A handheld fibre meter needs a removable protector for 1 m falls onto concrete; together they weigh 300 g. Datum: centre line, y toward the ports, z from the meter's back.

- Case: 31 thick; 77 wide from y −52.7 to 48, 74.8 at y 68.2, 65.8 at y −72.9, with an arc to y −74.4. Sides lean in 3° both ways from z 11.
- Leave free: face panel (x ±31.3, y −59.4 to 60), keys 2.2 proud; battery door (x ±31.2, y −60.4 to −22, with an ear, x ±15, down to y −69); USB recess on −x (y 1 to 38, z 14 to 28); ports to y 86.6.
- It carries a hard port cover, 67.2 wide, ending at y 96. Pins: 4 mm, to x ±36.9, at y 77, z 1. Ears: to x ±42, from y 90.8, z 12.9 to 20.9. Roof: x ±29.2 at y 70.6 to ±33.3 at y 94. Floor: underside at z 0.4. It swings 150° and stays put.

Limit 195 × 110 × 45 mm; 10,000 yearly.

The protector must absorb falls and stretch over a rigid case, so it is injection moulded in TPU and stripped off its core. The back is 2.6 mm thick. The room is undersized: at its widest line the case is about 0.3 mm a side larger, and a bead under the front lip presses 0.15 mm into the face, so nothing rattles. The lip overlaps the face by about 6 mm at the sides, and its rim stands 1.2 mm above the keys.

The upper corners reach about 10 mm beyond the case. The lower ones are hollow air cushions behind walls of about 2.6 mm, which also avoids thick lumps in the mould.

The hinge eyes are 3.6 mm for 4 mm pins, so friction holds the cover. Their 2.8 mm throats open toward the back: the pins snap in there, and the core can form them. Beads 0.75 mm proud catch the shut cover, slots take its ears, and a bevel on the shelf stops it at 150°.

CAD program (CadQuery, mm):

```python
"""Boot. Here z starts at the boot's own back; the meter's back, the brief's datum, lies at z = BOOT_WALL."""

import cadquery as cq
from math import cos, radians, sin, sqrt, tan

HALF, TOP_X, TOP_Y, TAPER_Y = 38.5, 37.4, 68.2, 48
KINK_Y, FOOT_X, FOOT_Y, BOTTOM_Y = -52.7, 32.9, -72.9, -74.4
FACE = 31
BOOT_WALL, BOOT_SIDE, BOOT_H, BOOT_DRAFT = 2.6, 2.7, 37, 0.7
BOOT_GRIP, BEAD_W = 0.15, 1.5  # its room is smaller than the case, so that it is stretched on
ROOM_TOP, BEAD_Z = BOOT_WALL + FACE + 0.3, BOOT_WALL + FACE - BOOT_GRIP
HEAD_BUMPER = [(38, 40), (48.7, 55.3), (44.8, 91.4), (33.5, 93.6), (32.3, 87)]
FOOT_BUMPER = [(38, -33), (44, -46), (36.8, -77.8)]
BOOT_FOOT, HEAD_BEVEL, FOOT_BEVEL, SHOULDER_R = -80, (3.5, 3), (3.5, 4), 4
FRONT_OPENING = (31.3, -64.5, 60.5)
BACK_OPENING = [(17, -70), (20, -67), (32.3, -67), (32.3, 31), (HALF, 38.5), (HALF, 57), (33, 62.5)]  # its foot clears the battery door's ear
SIDE_OPENING = (19.5, 23.7, 41, 16.5)  # y, z, length, height
CHEEK_X, SHELF_Y, SLOT_X, SLOT_Z, SLOT_POCKET = 33.9, 73, 43.4, (13.1, 23.8), 2.5
CHEEK_POCKET = [(41.2, 49.5), (46, 56), (42.8, 85), (36, 85), (36, 81.5), (39.2, 81.5)]
CUSHION = [(14, -70), (14, -77.1), (34.8, -75.4), (41.3, -46.3), (36, -35)]
COVER_END = 96
COVER_SIDE = [(29.4, 70.4), (34, 97)]
COVER_Z = (3, 36.6)
COVER_PLAY = 0.1
EAR_Y = 90.8
PIVOT_Y, PIVOT_Z, PIN_D, PIN_L, PIN_GRIP, THROAT, COVER_SWING = 77, 3.6, 4, 3, 0.4, 2.8, 150
CATCH_Y, CATCH_Z, CATCH_R, CATCH_H = 89.5, 1.7, 2, 0.75  # beads in the cheeks that hold the cover shut


def up(z, y=0):
    return cq.Workplane("XY", origin=(0, y, z))


def inward(y, z=0):
    """Faces away from the ports; the sketch's y is z."""
    return cq.Workplane("XZ", origin=(0, y, z))


def both_sides(points):
    return [*points, *((-x, y) for x, y in reversed(points))]


def span(a, b):
    return (a + b) / 2, abs(b - a)


def rounded(width, height, radius):
    return cq.Sketch().rect(width, height).vertices().fillet(radius)


def polygon(points):
    return cq.Sketch().face(cq.Wire.makePolygon([cq.Vector(*p) for p in points], close=True))


def case_outline(inset, corner):
    foot, kink = cq.Vector(FOOT_X, FOOT_Y), cq.Vector(HALF, KINK_Y)
    taper, top = cq.Vector(HALF, TAPER_Y), cq.Vector(TOP_X, TOP_Y)

    def outward(a, b):
        along = (b - a).normalized()
        return cq.Vector(along.y, -along.x)

    def inset_corner(point, n, m, distance):
        return point - (n + m) * (distance / (1 + n.dot(m)))

    def corner_arc(centre, n, m):
        return [centre + d * corner for d in (n, (n + m).normalized(), m)]

    low, flank, high, end = outward(foot, kink), cq.Vector(1, 0), outward(taper, top), cq.Vector(0, 1)
    reach = inset + corner  # from the case's sides to the centres of the corners

    # The foot's corners lie between a straight side and the arc of the bottom
    rise = FOOT_Y - BOTTOM_Y
    radius = (FOOT_X**2 + rise**2) / (2 * rise)
    middle = cq.Vector(0, BOTTOM_Y + radius)
    along = (kink - foot).normalized()
    start = foot - low * reach - middle
    b = start.dot(along)
    from_middle = start - along * (b + sqrt(b**2 - start.dot(start) + (radius - reach) ** 2))

    points = [
        *corner_arc(middle + from_middle, from_middle.normalized(), low),
        inset_corner(kink, low, flank, inset),
        inset_corner(taper, flank, high, inset),
        *corner_arc(inset_corner(top, high, end, reach), high, end),
    ]
    right = [(p.x, p.y) for p in points]
    left = [(-x, y) for x, y in right]
    outline = (
        cq.Workplane()
        .moveTo(*right[0])
        .threePointArc(right[1], right[2])
        .lineTo(*right[3])
        .lineTo(*right[4])
        .lineTo(*right[5])
        .threePointArc(right[6], right[7])
        .lineTo(*left[7])
        .threePointArc(left[6], left[5])
        .lineTo(*left[4])
        .lineTo(*left[3])
        .lineTo(*left[2])
        .threePointArc(left[1], left[0])
        .threePointArc((0, BOTTOM_Y + inset), right[0])
        .close()
    )
    return cq.Sketch().face(outline.val())


def boot_room():
    """The room for the case, and the bay for the ports between the cheeks."""
    height = ROOM_TOP - BOOT_WALL
    room = up(BOOT_WALL).placeSketch(case_outline(BOOT_GRIP, 3)).extrude(height, taper=BOOT_DRAFT)
    # air cushions in the lower bumpers
    cushions = (
        up(BOOT_WALL).polyline(CUSHION).close()
        .extrude(height - 2, taper=BOOT_DRAFT)
        .mirror("YZ", union=True)
    )
    bay = up(BOOT_WALL, COVER_END - 15).rect(2 * CHEEK_X, 34).extrude(height, taper=BOOT_DRAFT)
    return room.union(cushions).union(bay)


def cover_room(grow):
    return (
        up(ROOM_TOP - 1)
        .polyline(both_sides(COVER_SIDE))
        .close()
        .offset2D(grow, "intersection")
        .extrude(BOOT_H - ROOM_TOP + 1)
        .edges("|Z")
        .edges("<Y")
        .fillet(4 + grow)
    )


def hinge_eyes():
    """Keyholes, open toward the back: the cover's pins snap in through the throats and are tight in the eyes."""
    reach = CHEEK_X + PIN_L + 0.2
    return (
        cq.Workplane("YZ", origin=(0, PIVOT_Y, 0))
        .polyline(both_sides([(PIN_D / 2, 0), (THROAT / 2, 1.2), (THROAT / 2, PIVOT_Z)]))
        .close()
        .extrude(reach, both=True)
        .moveTo(0, PIVOT_Z)
        .circle((PIN_D - PIN_GRIP) / 2)
        .extrude(reach, both=True)
    )


def bevel_section(across, drop):
    """The triangle that bevels the top of a drafted wall; x is outward from the wall's foot, y is z."""
    draft = radians(BOOT_DRAFT)
    edge = -BOOT_H * tan(draft)
    x0, z0 = edge - across, BOOT_H
    x1, z1 = edge + drop * sin(draft), BOOT_H - drop * cos(draft)
    return [(2 * x0 - x1, 2 * z0 - z1), (2 * x1 - x0, 2 * z1 - z0), (2 * x1 - x0, 2 * z0 - z1)]


def flank_bevels(a, b, size):
    """Cutters along the wall from a up to b, and along its mirror image."""
    (x0, y0), (x1, y1) = a, b
    plane = cq.Plane(origin=(x0, y0, 0), xDir=(y1 - y0, x0 - x1, 0), normal=(x0 - x1, y0 - y1, 0))
    return (
        cq.Workplane(plane).polyline(bevel_section(*size)).close()
        .extrude(100, both=True)
        .mirror("YZ", union=True)
    )


def make_head():
    cheeks = polygon(both_sides(HEAD_BUMPER)).vertices(">Y").fillet(2.2)
    return (
        cq.Workplane().placeSketch(cheeks)
        .extrude(BOOT_H, taper=BOOT_DRAFT)
        .cut(flank_bevels(HEAD_BUMPER[1], HEAD_BUMPER[2], HEAD_BEVEL))
        .edges("<X or >X")
        .fillet(SHOULDER_R)
    )


def make_foot():
    x, y = FOOT_BUMPER[-1]
    foot = (
        cq.Workplane()
        .polyline(both_sides(FOOT_BUMPER[::-1]))
        .threePointArc((0, BOOT_FOOT), (x, y))
        .close()
        .extrude(BOOT_H, taper=BOOT_DRAFT)
    )
    rise = y - BOOT_FOOT
    radius = (x**2 + rise**2) / (2 * rise)
    end_bevel = (
        cq.Workplane("YZ", origin=(0, BOOT_FOOT + radius, 0))
        .polyline([(radius + u, z) for u, z in bevel_section(*FOOT_BEVEL)])
        .close()
        .revolve(360, (0, 0, 0), (0, 1, 0))
    )
    return foot.cut(flank_bevels(FOOT_BUMPER[2], FOOT_BUMPER[1], FOOT_BEVEL)).cut(end_bevel)


def make_boot():
    boot = (
        cq.Workplane().placeSketch(case_outline(-BOOT_SIDE, 5))
        .extrude(BOOT_H, taper=BOOT_DRAFT)
        .faces(">Z").edges().fillet(3)
        .cut(inward(FOOT_BUMPER[1][1]).rect(200, 200).extrude(100))
        .union(make_head())
        .union(make_foot())
        .cut(boot_room())
    )

    # Front opening with a bevelled rim, and a bead under it that presses on the meter's face
    x, y0, y1 = FRONT_OPENING
    middle, length = span(y0, y1)
    bead = (
        up(BEAD_Z, middle)
        .placeSketch(rounded(2 * (x + BEAD_W), length + 2 * BEAD_W, 3 + BEAD_W))
        .extrude(ROOM_TOP - BEAD_Z)
    )
    opening = up(BEAD_Z, middle).placeSketch(rounded(2 * x, length, 3)).extrude(BOOT_H - BEAD_Z)
    rim = (
        cq.Workplane(cq.Plane(origin=(0, middle, BOOT_H), xDir=(1, 0, 0), normal=(0, 0, -1)))
        .placeSketch(rounded(2 * x + 2.4, length + 2.4, 4.2))
        .extrude(2.2, taper=30)
    )
    boot = boot.union(bead).cut(opening).cut(rim)

    back = (
        cq.Workplane().polyline(both_sides(BACK_OPENING)).close().extrude(BOOT_WALL)
        .intersect(cq.Workplane().placeSketch(case_outline(BOOT_GRIP, 3)).extrude(BOOT_WALL))
    )
    boot = boot.cut(back)

    # The shelf ends in a bevel, on which the open cover's floor stops
    swing, land = radians(COVER_SWING), BOOT_WALL - 0.6
    stop = [(PIVOT_Y - (PIVOT_Z - COVER_Z[0] - (PIVOT_Z - z) * cos(swing)) / sin(swing), z) for z in (0, land)]
    floor = (
        cq.Workplane("YZ")
        .polyline([*stop, (SHELF_Y, BOOT_WALL), (COVER_END, BOOT_WALL), (COVER_END, 0)])
        .close()
        .extrude(CHEEK_X, both=True)
    )
    side_opening = (
        cq.Workplane("YZ", origin=(-HALF - 5, *SIDE_OPENING[:2]))
        .placeSketch(rounded(*SIDE_OPENING[2:], 3.5))
        .extrude(6, taper=2)
    )
    boot = boot.cut(floor).cut(cover_room(COVER_PLAY)).cut(side_opening)

    # Slots for the cover's ears
    slot_middle, slot_height = span(*SLOT_Z)
    slot = inward(EAR_Y + 4, slot_middle).rect(2 * SLOT_X, slot_height).extrude(4, taper=1)
    slot_pockets = (
        inward(EAR_Y, slot_middle)
        .pushPoints([(s * (SLOT_X - 3.1), 0) for s in (-1, 1)])
        .rect(6, slot_height - 0.2)
        .extrude(SLOT_POCKET, taper=1)
    )
    boot = boot.cut(slot).cut(slot_pockets)

    # Eyes for its pins, beads under its floor's edges, and pockets that soften the cheeks
    catches = (
        cq.Workplane(origin=(CHEEK_X + CATCH_R - CATCH_H, CATCH_Y, CATCH_Z))
        .sphere(CATCH_R)
        .intersect(cq.Workplane().rect(200, 200).extrude(10))
        .mirror("YZ", union=True)
    )
    pockets = (
        cq.Workplane().placeSketch(polygon(CHEEK_POCKET).vertices().fillet(1))
        .extrude(ROOM_TOP - 1.5, taper=BOOT_DRAFT)
        .mirror("YZ", union=True)
    )
    return boot.cut(hinge_eyes()).union(catches).cut(pockets)


result = make_boot()
```
